A parking brake in oil holds a hydraulic motor by squeezing a pack of discs. This is the disc that must not turn; five of them alternate with four friction discs.

1. Ductile iron housing: 102 mm bore, with three round grooves of 10 mm diameter, centred 51.5 mm from the axis and equally spaced.
2. Friction discs: 2.5 mm thick, sintered lining, 100 mm outside. They are driven by a rotor of 80 mm diameter that turns at 1,500 rpm inside the pack.
3. The complete pack of nine fills 20 mm.
4. Clamping force 2,500 N. Holding torque 110 N m over eight faces.
5. The discs must slide freely endwise, so that the brake releases within 1 mm.
6. Hydraulic oil, warm.
7. 1,000 a year.

The pack leaves 10 mm for five discs, so each is 2 mm thick. C45 sheet is harder than mild steel against a sintered lining and laser-cuts well. Tumbling takes off the burr, which would otherwise score the lining and keep the discs from sliding.

Three round tabs of 9.4 mm diameter engage the housing's grooves with 0.3 mm of clearance all round, and the body is 101.4 mm, also 0.3 clear. The disc slides without binding.

A disc with lining on both sides takes a quarter of the torque, 27.5 N m. That puts 27.5 / 0.0515 / 3 = 178 N on each tab. The tabs stand out 5.5 mm, so the edge pressure is 178 / (2 x 5.5) = 16 MPa, low enough for the iron grooves.

The bore is 82 mm, which clears the rotor by 1 mm.

The model, in CadQuery:

```python
"""Brake disc."""

import math
import cadquery as cq

BRAKE_BORES = ((128, -128), (114, -116), (102, -95.5))  # diameter and floor: piston, piston nose, discs
STEEL_DISC_T = 2
DISC_BORE = 82
TAB_D = 10
TAB_R = 51.5
TABS = 3


def polar(r, angle):
    return r * math.cos(math.radians(angle)), r * math.sin(math.radians(angle))


def pattern(d, count, start=0):
    return [polar(d / 2, start + 360 * k / count) for k in range(count)]


TAB_HOLES = pattern(2 * TAB_R, TABS, 90)

tabs = cq.Workplane("XY").pushPoints(TAB_HOLES).circle(TAB_D / 2 - 0.3).extrude(STEEL_DISC_T)

disc = (
    cq.Workplane("XY")
    .circle(BRAKE_BORES[2][0] / 2 - 0.3)
    .circle(DISC_BORE / 2)
    .extrude(STEEL_DISC_T)
    .union(tabs)
)

result = disc
```
